Under the electronics box of a 2 m sailing drone, a 6 mm plastic floor needs a support across the hull, 725 mm from the stern tip. Heights are from the hull's seam: the floor's underside is 62 mm down, and the hull's inner face is 97 mm down on the centreline and meets the floor's level about 138 mm to each side. The box weighs about 1 kg, and a wave slam of 10 g makes that 100 N. Bilge water must still run past to a leak probe farther forward. Both floor and hull are of plastics that take glue, and we build 12 boats a year.

This is a flat web that stands on the hull's skin along its curved edge, so the load goes straight down and hardly bends it. It is laser-cut from 4 mm ABS sheet, which gives the curve and all the openings in one cut.

Two tabs, 20 mm wide and 6 mm high, stand 45 mm to each side of the centreline. They reach through the floor's thickness and locate the bearer while it is glued. Even if the tabs alone took the 100 N, their 2 × 20 × 4 = 160 mm² would see only 0.6 MPa.

Two rounded limbers, cut to a 20 mm circle at the lower edge, let the bilge water pass. They sit under the tabs and leave about 25 mm of web above them.

The edge is cut 0.1 mm short of the skin for glue.

The part in FreeCAD (millimetres):

```python
"""Box bearer. x = 0 is the middle of the web's thickness, 725 mm from the stern tip; y is from the centreline, and z from the hull's seam."""

import math
import FreeCAD as App
import Part
from FreeCAD import Vector

LENGTH = 2000
WALL = 2.5
TUMBLE = 3
PLAN = [(0, 0), (10, 38), (50, 84), (150, 128), (300, 154), (600, 172), (850, 175), (1100, 170), (1390, 147), (1600, 115), (1800, 70), (1930, 35), (1985, 17), (LENGTH, 0)]
KEEL = [(0, 0), (10, 8), (50, 23), (150, 45), (300, 65), (520, 84), (750, 101), (980, 110), (1340, 110), (1500, 104), (1700, 92), (1850, 79), (1940, 66), (1980, 49), (LENGTH, 0)]
FULLNESS = [(0, 2.1), (300, 2.3), (1300, 2.3), (1800, 2.0), (LENGTH, 2.0)]
BOND = 0.2  # glue line
WEB = 4
PLATE = 6
BOX_BEARER_X = 725
TAB = 20
TAB_Y = 45
LIMBER_Y, LIMBER_D = 45, 20
FLOOR_Z = -56


def sin(degrees):
    return math.sin(math.radians(degrees))


def cos(degrees):
    return math.cos(math.radians(degrees))


def tan(degrees):
    return math.tan(math.radians(degrees))


def faired(table, x):
    """A batten through a table of offsets that never overshoots them, and rounds both ends."""
    angle = lambda v: math.acos(1 - 2 * min(max(v / table[-1][0], 0), 1))
    us, ys = [angle(row[0]) for row in table], [row[1] for row in table]
    steps = [b - a for a, b in zip(us, us[1:])]
    rates = [(b - a) / h for a, b, h in zip(ys, ys[1:], steps)]
    inner = [3 * (g + h) / ((2 * h + g) / p + (h + 2 * g) / q) if p * q > 0 else 0 for p, q, g, h in zip(rates, rates[1:], steps, steps[1:])]
    slopes = [rates[0], *inner, rates[-1]]
    k = min(sum(u <= angle(x) for u in us), len(steps)) - 1
    t, h = (angle(x) - us[k]) / steps[k], steps[k]
    return (1 + 2 * t) * (1 - t) ** 2 * ys[k] + t * (1 - t) ** 2 * h * slopes[k] + t * t * (3 - 2 * t) * ys[k + 1] + t * t * (t - 1) * h * slopes[k + 1]


def offset_at(table, x, inset=0):
    """The table's line at x, moved inward square to itself."""
    return min(faired(table, x + inset * sin(a)) - inset * cos(a) for a in (range(-90, 91, 2) if inset else [0]))


def smooth_curve(points, start, end):
    """A cubic spline through evenly timed points, with the given end derivatives."""
    last = len(points) - 1
    slopes = [start] + [(points[k + 1] - points[k - 1]) * 0.5 for k in range(1, last)] + [end]
    for _ in range(40):
        for k in range(1, last):
            slopes[k] = ((points[k + 1] - points[k - 1]) * 3 - slopes[k - 1] - slopes[k + 1]) * 0.25
    poles = [points[0]]
    for k in range(last):
        poles += [points[k] + slopes[k] * (1 / 3), points[k + 1] - slopes[k + 1] * (1 / 3)]
    poles.append(points[-1])
    curve = Part.BSplineCurve()
    curve.buildFromPolesMultsKnots(poles, [4] + [2] * (last - 1) + [4], [float(k) for k in range(last + 1)], False, 3)
    return curve


def bottom_section(x, inset=0):
    """The round bilge at station x, drawn in the plane x = 0."""
    half, depth, full = offset_at(PLAN, x, inset), offset_at(KEEL, x, inset), faired(FULLNESS, x)
    points = []
    for a in (k * 180 / 16 for k in range(17)):
        reach = (abs(cos(a)) ** full + abs(sin(a)) ** full) ** (-1 / full)
        down = depth * sin(a) * reach
        points.append(Vector(0, (half - down * tan(TUMBLE)) * cos(a) * reach, -down))
    start, end = [Vector(0, -tan(TUMBLE), way) * (depth * math.pi / 16) for way in (-1, 1)]
    bilge = smooth_curve(points, start, end)
    return Part.Wire([bilge.toShape(), Part.LineSegment(points[-1], points[0]).toShape()])


def frame_outline(x, inset=WALL + BOND / 2):
    """The hull's inside below the seam, at the narrower face of a frame."""
    at = min((x - WEB / 2, x + WEB / 2), key=lambda v: faired(PLAN, v) * faired(KEEL, v))
    return Part.Face(bottom_section(at, inset))


def frame(x, top, tabs=(), limbers=(-LIMBER_Y, LIMBER_Y)):
    """A plate across the hull, here a low bearer with tabs for its floor."""
    outline = frame_outline(x)
    plate = outline.extrude(Vector(WEB / 2, 0, 0)).fuse(outline.extrude(Vector(-WEB / 2, 0, 0)))
    keel_z = -offset_at(KEEL, x, WALL)
    cutters = [Part.makeCylinder(LIMBER_D / 2, 2 * WEB, Vector(WEB, y, keel_z), Vector(-1, 0, 0)) for y in limbers]
    cutters.append(Part.makeBox(2 * WEB, 400, 400, Vector(-WEB, -200, top)))
    for cutter in cutters:
        plate = plate.cut(cutter)
    for y in tabs:
        plate = plate.fuse(Part.makeBox(WEB, TAB, PLATE, Vector(-WEB / 2, y - TAB / 2, top)))
    return plate.removeSplitter()


x = BOX_BEARER_X

result = frame(x, FLOOR_Z - PLATE, (-TAB_Y, TAB_Y))
Part.show(result)
```
